Between a plywood board and the lower face of a force sensor goes a seat that centres the sensor and sets its direction. The sensor's face is 70 mm across. A dowel of 5 mm stands 2.5 mm out of it, 30 mm from the axis at 45°. An 80 mm housing round the sensor ends 3 mm above that face and must not be touched. Six steel bushes, 9 mm outside, stand on the face on a 60 mm circle, at 15° and every 60° on; they pass through the seat into the board, are bonded there, and carry all the preload of the screws. The seat sees sweat and wiping. Make five a year.

The bushes take the clamping force, so this piece only locates, and nylon is strong enough. Sintered PA12, printed lying flat, needs no tool for five pieces.

The disc is 76 mm across and 5 mm high. A recess of 70.6 mm, 2 mm deep, takes the sensor's 70 mm face with 0.3 mm of play all round, which allows for the print's spread. Its rim ends 1 mm below the housing.

The floor is 3 mm thick, so the dowel's 2.5 mm end inside it and never touch the board. The dowel's hole is 5.6 mm; its 0.3 mm of play and the recess's, at a 30 mm radius, let the sensor turn by about 1.1° before the screws are tight. Holes of 9.4 mm leave 0.2 mm round each bush for adhesive. Both outer edges and the mouth of the recess have 0.5 mm chamfers, and a fine groove runs round the side.

The model, in FreeCAD:

```python
"""Foot disc; z = 0 is its underside, on the board, and the sensor's lower face lies at z = FOOT_FLOOR."""

import math
import FreeCAD as App
import Part
from FreeCAD import Vector

LEAD_IN = 0.5
BOLT_R = 30
BOLT_ANGLES = range(15, 360, 60)
DOWEL_ANGLE = 45
BUSH_SEAT = 9.4
ADAPTER_D, ADAPTER_PILOT, ADAPTER_DOWEL = 76, 70.6, 5.6
FOOT_H, FOOT_FLOOR, FOOT_SEAM = 5, 3, 0.5


def polar(radius, angle, z=0):
    return Vector(radius * math.cos(math.radians(angle)), radius * math.sin(math.radians(angle)), z)


BOLTS = [polar(BOLT_R, a) for a in BOLT_ANGLES]
DOWEL = polar(BOLT_R, DOWEL_ANGLE)

outer = ADAPTER_D / 2
pilot = ADAPTER_PILOT / 2
seam = FOOT_SEAM / math.sqrt(2)

profile = [
    (0, 0),
    (outer - LEAD_IN, 0),
    (outer, LEAD_IN),
    (outer, FOOT_H / 2 - seam),
    (outer - seam, FOOT_H / 2),
    (outer, FOOT_H / 2 + seam),
    (outer, FOOT_H - LEAD_IN),
    (outer - LEAD_IN, FOOT_H),
    (pilot + LEAD_IN, FOOT_H),
    (pilot, FOOT_H - LEAD_IN),
    (pilot, FOOT_FLOOR),
    (0, FOOT_FLOOR),
    (0, 0),
]
wire = Part.makePolygon([Vector(x, 0, z) for x, z in profile])
disc = Part.Face(wire).revolve(Vector(0, 0, 0), Vector(0, 0, 1), 360)

holes = [Part.makeCylinder(BUSH_SEAT / 2, FOOT_H, p) for p in BOLTS]
holes.append(Part.makeCylinder(ADAPTER_DOWEL / 2, FOOT_H, DOWEL))
disc = disc.cut(holes)

result = disc
Part.show(result)
```
